Air for a survey boat's engine, 0.165 m³/s, comes straight down and must turn aft through a right angle. The passage is built from two equal pieces, of which this is one, so 20 are needed a year. Measured from the point where the two axes cross, the upright one passes a floor plate whose top is 276 mm up, and must stand 20 mm proud of it to enter a sleeve bored 162 mm. The level one passes a 20 mm bulkhead whose aft face is 297 mm away; a fan with a 156 mm bore is screwed on there, which raises 1,000 Pa when shut and moves 0.2 m³/s when free. The bay is damp and salty, and both passages must be tight.

The sleeve and the fan ask for the same tube: 160 outside leaves 1 of play in the sleeve, and a wall of 2 gives the fan's 156 bore. Both ends also lie 296 from the crossing, the level one stopping 1 short of the bulkhead's face so that the fan seats flat. So one piece, used twice, makes the whole bend.

Each is sawn from aluminium 6061-T6 tube, square at one end and at 45 degrees at the other. The two mitres are welded together, and the legs are bonded into floor and bulkhead.

A drawn bend would be smoother, but needs a mandrel of this size for ten bends a year. The mitre has its price: the air runs at 0.165 / 0.0191 = 8.6 m/s, a dynamic pressure of 44 Pa, and a sharp corner loses a little more than that once. At this flow the fan still raises about 1,000 × (1 - 0.165 / 0.2) = 175 Pa, if its curve is taken as straight; the corner takes some 50 of that and leaves about 125 for the rest of the air's way. Whether that is enough isn't shown yet: the losses of the inlet grilles and the mast above must be added up and set against the fan's true curve, and if they come to more than it leaves, the boat needs a stronger fan.

The model, in CadQuery:

```python
"""Air elbow. One of its two legs, mitred.

z runs from the middle of the square end to the point where the two axes cross, at ELBOW_LEG; the leg's long side is at +x.
DUCT_X and ENGINE_BULKHEAD are measured aft from the boat's bow.
"""

import cadquery as cq

BULKHEAD = 20
ENGINE_BULKHEAD = 4402
DUCT = (160, 2)
DUCT_X = 4125


def tube_of(outside, inside, length):
    return cq.Workplane("XY").circle(outside / 2).circle(inside / 2).extrude(length)


ELBOW_LEG = ENGINE_BULKHEAD + BULKHEAD - 1 - DUCT_X

reach = 2 * DUCT[0]
mitre = (
    cq.Workplane("XZ", origin=(0, 0, ELBOW_LEG))
    .polyline([(-reach, -reach), (reach, reach), (-reach, reach)])
    .close()
    .extrude(DUCT[0], both=True)
)

leg = tube_of(DUCT[0], DUCT[0] - 2 * DUCT[1], ELBOW_LEG + DUCT[0]).cut(mitre)

result = leg
```
